- Job: the still member of a folding deck. It carries one loose food plate, and neighbouring trays hinge on both its edges.
- Datum: middle of the front hinge line, which lies in the food face; y rearward, z up.
- Food plate: underside z -9, y 0.3 to 21.7. It needs a 6.1 hole at (0, 11), two 3 mm pins at (±90, 11), and a clip at each end in a 4.5 hole at (±117.75, 11).
- Hinges at y 0 (bush, 6 outside) and y 22 (4 mm rivet). A link's 4 mm rivet at y 24, z 11.
- Neighbouring trays' ends: one from x 131 outward, one up to x 126.5.
- Supported at z -11.5, with countersunk holes for M5 studs at (±121, 17) and (±106, 11); 4 mm dowels at (±97.5, 11), whose spacing varies by 0.17.
- Load at each end: front hinge 69 N forward and 31 up; rear hinge 89 N rearward and 166 up; link 36 N forward and 48 down.
- Washed daily. 200 a year.

Both hinges pull this piece upward, so what matters is where it is held down. It is 2.5 mm stainless 304, which fills the space between plate and support, laser-cut with both ends bent up. A laser holds only about 0.1 mm, so the holes for the pins, the right dowel, the rivets and the bushes are cut small and reamed, and the left dowel's slot is milled to its width.

The ends stand at x 127.5 to 130, with 1 mm to the trays on either side. Each is a rounded bar over both hinges, with a post that rises to the link's rivet.

The floor has no bolt holes: four bought M5 studs are welded on underneath afterwards. The outer pair sits at x 121, only 8 mm from the ends. With the inner pair at 106 alone, the hinges would lift the floor over a 23 mm lever.

The right dowel fits a 4.03 mm hole and places the deck. The left one fits a slot of 5 x 4.05 along x, which squares the deck and takes up the 0.17 mm of spacing.

There is no flange, because the floor lies on its support.

The part in OpenSCAD (millimetres):

```openscad
// Fixed carrier.

$fn = 96;

LIGHT = 1.5;  // clips, end brackets
THIN = 2.5;  // carriers, closing links
PITCH = 22;
PLATE_T = 9;
TONGUE_X = 114;
PLATE_SHIFT = 3;
PLATE_PIN_X = 90;
PLATE_PIN_HOLE = 2.98;
PIP_HOLE = 6.1;
LAYER_GAP = 1;
OUTER_X = 131;
MIDDLE_X = OUTER_X - THIN - LAYER_GAP;
FLOOR_Z = -PLATE_T - THIN;  // underside, from the food face
ROOT_Z = FLOOR_Z + 2 * THIN;  // where the bend ends
FLOOR_GAP = 0.5;
EAR_R = 5.5;
POST_R = 4.5;
JOURNAL_HOLE = 6;
SPIGOT_HOLE = 4;
ANCHOR = [24, 11];  // closing link's pin in the fixed carrier, from the first hinge
DOWEL_X = 97.5;
DOWEL_SLIP = 4.03;
DOWEL_SLOT_L = 5;  // the fixed carrier's left one is a slot: the right dowel places the deck, the left only squares it
DOWEL_SLOT_W = 4.05;
CLIP_X = TONGUE_X + PLATE_SHIFT;
CLIP_HOLE = 4.5;
NARROW_CLIP_Y = PITCH / 2;
SIDES = [1, -1];
RIGHT_DOWEL = [DOWEL_X, PITCH / 2];
LEFT_DOWEL = [-DOWEL_X, PITCH / 2];

front = FLOOR_GAP;
rear = PITCH - FLOOR_GAP;
eps = 0.01;

function heading(a, b) = atan2(b[1] - a[1], b[0] - a[0]);

module slot(a, b, r) {
    hull()
        for (p = [a, b])
            translate(p) circle(r);
}

module rounded(width, height, r) {
    offset(r) square([width - 2 * r, height - 2 * r], center = true);
}

// Section of a sheet with both ends bent up: outside at +-half, underside at z, straight legs above the bends.
module trough(half, t, r, z, legs = 0) {
    tall = 4 * (r + t + legs);
    translate([0, z])
        intersection() {
            translate([0, tall / 2])
                difference() {
                    rounded(2 * half, tall, r + t);
                    rounded(2 * (half - t), tall - 2 * t, r);
                }
            translate([-half, 0]) square([2 * half, r + t + legs]);
        }
}

module middle_end() {
    slot([0, 0], [PITCH, 0], EAR_R);
    translate([FLOOR_GAP, ROOT_Z]) square([PITCH - 2 * FLOOR_GAP, -ROOT_Z]);
}

module fixed_end() {
    foot = [PITCH - EAR_R / 2, 0];
    lean = heading(foot, ANCHOR);

    middle_end();
    slot(foot, ANCHOR, POST_R);

    // fillet between the top edge and the post
    y = 2 * EAR_R;
    centre = [foot[0] + y / tan(lean) - (POST_R + EAR_R) / sin(lean), y];
    difference() {
        polygon([
            centre - [0, EAR_R],
            foot,
            centre + EAR_R * [sin(lean), -cos(lean)]
        ]);
        translate(centre) circle(EAR_R);
    }
}

module end_plate() {
    translate([MIDDLE_X, 0, 0])
        rotate([90, 0, 90])
            linear_extrude(THIN)
                difference() {
                    fixed_end();
                    circle(d = JOURNAL_HOLE);
                    translate([PITCH, 0]) circle(d = SPIGOT_HOLE);
                    translate(ANCHOR) circle(d = SPIGOT_HOLE);
                }
}

// Holes for the plate's pip and pins, the clips and the dowels.
module floor_holes() {
    translate([0, NARROW_CLIP_Y]) circle(d = PIP_HOLE);
    for (side = SIDES) {
        translate([side * PLATE_PIN_X, NARROW_CLIP_Y]) circle(d = PLATE_PIN_HOLE);
        translate([side * (CLIP_X + LIGHT / 2), NARROW_CLIP_Y]) circle(d = CLIP_HOLE);
    }
    translate(RIGHT_DOWEL) circle(d = DOWEL_SLIP);
    reach = [(DOWEL_SLOT_L - DOWEL_SLOT_W) / 2, 0];
    slot(LEFT_DOWEL - reach, LEFT_DOWEL + reach, DOWEL_SLOT_W / 2);
}

module floor_sheet() {
    difference() {
        translate([0, rear, 0])
            rotate([90, 0, 0])
                linear_extrude(rear - front)
                    trough(MIDDLE_X + THIN, THIN, THIN, FLOOR_Z, eps);
        translate([0, 0, FLOOR_Z - 1])
            linear_extrude(THIN + 2)
                floor_holes();
    }
}

union() {
    end_plate();
    mirror([1, 0, 0]) end_plate();
    floor_sheet();
}
```
